- The driven face of a robot joint: clamped between the arm's next link and the gear's output ring, and carrier of a central steel tube.
- Link side: Ø110 face, sixteen M6 screws on Ø100 from 0°, passing through. Nothing may stand proud.
- Gear side: ring Ø110 with an 86 mm pilot bore, 2 mm deep; an O-ring seals at Ø89 to 91. Behind the ring, M4 threads on Ø100 at 11.25° and every 45° hold the joint together without the link.
- A rotor turns 2.5 mm behind the ring's front face.
- Tube: seat Ø31.08 js5, head Ø34 × 1.5. It must neither slip nor leak grease at 120 °C.
- Loads: 800 N m momentary torque, 1,350 N, 460 N m tilt.
- 500 needed a year.

Torque crosses this part by friction. At a coefficient of 0.15 each M6 has to clamp 800 / (16 × 0.05 × 0.15) = 6.7 kN, so the flange is a flat, solid disc. It is turned from 7075-T6 from both sides, drilled and anodised.

It is 7.5 mm thick. The M4 heads sink into counterbores 4.4 mm deep, which leaves 3.1 mm under them. They sit midway between M6 holes, with 2.75 mm of metal on each side.

A pilot, 85.99 mm across and 1.5 mm long, centres the flange on the ring and stays 1 mm clear of the rotor. It also lengthens the tube's seat to 7.3 mm, chamfers included. That bore is 31 JS7, so the tube is 0.062 to 0.098 mm tight. Heating by 100 K opens the aluminium about 0.036 mm more than the steel, and at least 0.02 mm of grip remains. A recess 1.7 mm deep takes the tube's head. One of 1.5 mm would hold it flush only at nominal size: with the usual ±0.1 mm on each, the head could stand 0.2 mm proud and hold the link off the face. At 1.7 mm even the shallowest recess, 1.6 mm, takes the thickest head, also 1.6 mm. The tube sits 0.2 mm deeper for it, which the shim under its encoder hub takes up.

CAD program (build123d, mm):

```python
"""Output flange."""

import math
from build123d import *

CLEARANCE = {2.5: 2.9, 3: 3.4, 4: 4.5, 5: 5.5, 6: 6.6}
EDGE = 0.3
LEAD = 0.5
PILOT_PLAY = 0.01  # mean play of the pilot in the ring's bore, on the diameter: a short transition fit that the screws draw home
OUTPUT_D, OUTPUT_PCD, OUTPUT_M, OUTPUT_N = 110, 100, 6, 16  # output face of a size 32 hat unit
FLANGE_T, FLANGE_EDGE, FLANGE_PILOT_D, FLANGE_PILOT_L = 7.5, 0.5, 86, 1.5
FLANGE_M = 4
FLANGE_N = 8
FLANGE_CBORE_D = 7.5
FLANGE_CBORE = 4.4
FLANGE_START = 180 / OUTPUT_N
TUBE_HEAD_D = 34
TUBE_HEAD_T = 1.5
TUBE_RECESS = TUBE_HEAD_T + 0.2  # with 0.1 either way on recess and head, the head never stands proud
TUBE_SEAT_D = 31
FLANGE_SECTION = [
    (TUBE_HEAD_D + 0.2, 0, EDGE), (OUTPUT_D, 0, FLANGE_EDGE), (OUTPUT_D, FLANGE_T, EDGE),
    (FLANGE_PILOT_D - PILOT_PLAY, FLANGE_T), (FLANGE_PILOT_D - PILOT_PLAY, FLANGE_T + FLANGE_PILOT_L, EDGE),
    (TUBE_SEAT_D, FLANGE_T + FLANGE_PILOT_L, EDGE), (TUBE_SEAT_D, TUBE_RECESS, LEAD), (TUBE_HEAD_D + 0.2, TUBE_RECESS)]
DOWN = (Align.CENTER, Align.CENTER, Align.MAX)


def polar(radius, angle):
    return radius * math.cos(math.radians(angle)), radius * math.sin(math.radians(angle))


def circle_of(pcd, count, start=0):
    return [polar(pcd / 2, start + k * 360 / count) for k in range(count)]


def seen_from(z, way, points):
    """Places for holes that start at height z and go in from above (way 1) or from below (-1)."""
    return Locations(*[Location((x, y, z), (0 if way > 0 else 180, 0, 0)) for x, y in points])


def drilled(d, depth):
    Cylinder(d / 2, depth, align=DOWN, mode=Mode.SUBTRACT)


def section(corners):
    with BuildSketch(Plane.XZ) as half:
        Polygon(*[(d / 2, z) for d, z, *_ in corners], align=None)
        for d, z, size in (c for c in corners if len(c) == 3):
            corner = half.vertices().sort_by_distance((d / 2, z))[0]
            if size > 0:
                chamfer(corner, size)
            else:
                fillet(corner, -size)
    return half.sketch


FLANGE_SCREWS_AT = circle_of(OUTPUT_PCD, FLANGE_N, FLANGE_START)
OUTPUT_HOLES_AT = circle_of(OUTPUT_PCD, OUTPUT_N)

with BuildPart() as flange:
    revolve(section(FLANGE_SECTION), Axis.Z)
    with seen_from(0, -1, OUTPUT_HOLES_AT):
        drilled(CLEARANCE[OUTPUT_M], FLANGE_T)
    with seen_from(0, -1, FLANGE_SCREWS_AT):
        drilled(CLEARANCE[FLANGE_M], FLANGE_T)
        drilled(FLANGE_CBORE_D, FLANGE_CBORE)

result = flange.part
```
